- Purpose: holds a rope pulley out to the side of a swinging upright in a leg trainer.
- Datum: the upright's axis. The upright is a steel tube 31.75 mm across, and the stub is joined to it at a right angle.
- The rope runs 103 mm from the datum.
- The pulley turns on a clamped bush 26 mm long with a 10 mm bore, centred on the rope. A 3 mm steel plate lies between the bush and the stub's end and is welded to the stub.
- An M10 stud clamps the pulley and screws 17 mm into the stub.
- Load: the rope pulls up to 2,100 N and turns by up to 125° round the pulley, which gives 3.7 kN across the stub.
- 120 a year, used indoors.

This is a short cantilever, and its root decides the size. From the rope to the upright's surface is 87 mm, so 3.7 kN makes about 320 N m. A solid 25.4 mm bar of S355 has a section modulus of 1,609 mm³ and sees 200 MPa. A 20 mm bar would see over 400 MPa and yield.

The end face lies 103 − 13 − 3 = 87 mm from the upright's axis. The other end is coped to the tube's curve, so a 5 mm fillet weld can run all round. Sawing and coping give the whole form.

The M10 thread is 21 mm deep for a stud that enters 17 mm. It is tapped in the weldment, after the heat, so the thread stays clean. Its hole lies near the free end, where the bending is under half that at the root.

CAD program (FreeCAD, mm):

```python
"""Pulley stub. Takes a 5 mm fillet weld all round."""

import FreeCAD as App
import Part
from FreeCAD import Vector
from math import radians, sqrt, tan

STRIP = 3.04
FIT_UP = 0.1  # left in a saddle for the weld
PITCH = {3: 0.5, 4: 0.7, 5: 0.8, 6: 1, 8: 1.25, 10: 1.5, 14: 2}
TAP_DRILL = {3: 2.5, 4: 3.3, 5: 4.2, 6: 5, 8: 6.8, 10: 8.5}
ROPE_Y = -224
LINK_Y = 121

END_THREAD = 18
LINK_D = 31.75
SADDLE_LAND = 2.7  # a saddle's tips are cut back by this
PULLEY_GAP = 26
STUB_D = 25.4
STUB_L = -ROPE_Y - PULLEY_GAP / 2 - STRIP - LINK_Y


def drilled_depth(size, depth):
    return depth + 1.6 * PITCH[size] + 0.2 * size


def thread_hole(size, depth):
    """A blind tapped hole from z = 0 down, with its drill's point."""
    core, tip = TAP_DRILL[size], drilled_depth(size, depth)
    point = core / 2 * tan(radians(20))
    thread = Part.makeCylinder(size / 2, depth, Vector(0, 0, -depth))
    drill = Part.makeCylinder(core / 2, tip - point - depth, Vector(0, 0, point - tip))
    cone = Part.makeCone(0, core / 2, point, Vector(0, 0, -tip))
    return thread.multiFuse([drill, cone])


def saddle_tip(d, mate):
    """From the mate's axis to the sawn end of a tube that is coped onto it."""
    return round(sqrt(mate ** 2 - d ** 2) / 2 + SADDLE_LAND, 1)


start = saddle_tip(STUB_D, LINK_D)
stub = Part.makeCylinder(STUB_D / 2, STUB_L - start, Vector(0, 0, start))
saddle = Part.makeCylinder(LINK_D / 2 + FIT_UP, 2 * STUB_D, Vector(0, -STUB_D, 0), Vector(0, 1, 0))
stub = stub.cut(saddle)
stub = stub.cut(thread_hole(10, END_THREAD + 3).translated(Vector(0, 0, STUB_L)))

result = stub
Part.show(result)
```
